Just under the inlet of a diffusion pump hangs a cold cap that catches stray oil vapour, and this plate has to carry its heat, an estimated 150 W still to be tested, into a water tube; 200 are needed a year. The datum is the cap's flat top, 161 mm across, with six M4 threads on a 136 mm circle, two of them on the line square to the tube's legs, and an M10 nut in the middle, 18.5 mm over its corners and 8.4 high. The 10 mm tube lies on the plate as a U with legs 22 mm either side of the axis, which run out through the pump's flange, so for washing the plate and tube must slide 90 mm back along the legs before they can lift, all in vacuum service and within 24 mm of height.

The tube's legs are captive in the flange, so the plate cannot simply be lifted over the nut. A 28 mm slot runs from the centre to the edge on the legs' side. When the plate slides back, the nut passes out through the slot with nearly 5 mm to spare on each side. The slot also fits between the legs: their inner sides are 34 mm apart, which leaves 3 mm of plate beside each.

The plate is copper because its whole job is to conduct. At 160 mm it reaches practically to the edge of the cap's flat. It is laser cut from 5 mm sheet, the tube is brazed on, and nickel plating covers the copper that faces the vacuum.

Six 5 mm holes on the 136 circle take M4 screws with 0.5 mm a side, and the screws pull the plate against the cap. Their 7 mm heads stay at least 3 mm clear of the tube.

The part in CadQuery (millimetres):

```python
"""Cooling plate. The slot passes the rod's nut while the loop's legs are pushed through the flange."""

import cadquery as cq

COOLER_D, COOLER_T, COOLER_SLOT, COOLER_CIRCLE, COOLER_HOLES, COOLER_HOLE = 160, 5, 28, 136, 6, 5

result = (
    cq.Workplane("XY")
    .circle(COOLER_D / 2)
    .extrude(COOLER_T)
    .polarArray(COOLER_CIRCLE / 2, 0, 360, COOLER_HOLES)
    .circle(COOLER_HOLE / 2)
    .cutThruAll()
    .pushPoints([(0, COOLER_D / 2)])
    .slot2D(COOLER_D + COOLER_SLOT, COOLER_SLOT, 90)
    .cutThruAll()
)
```
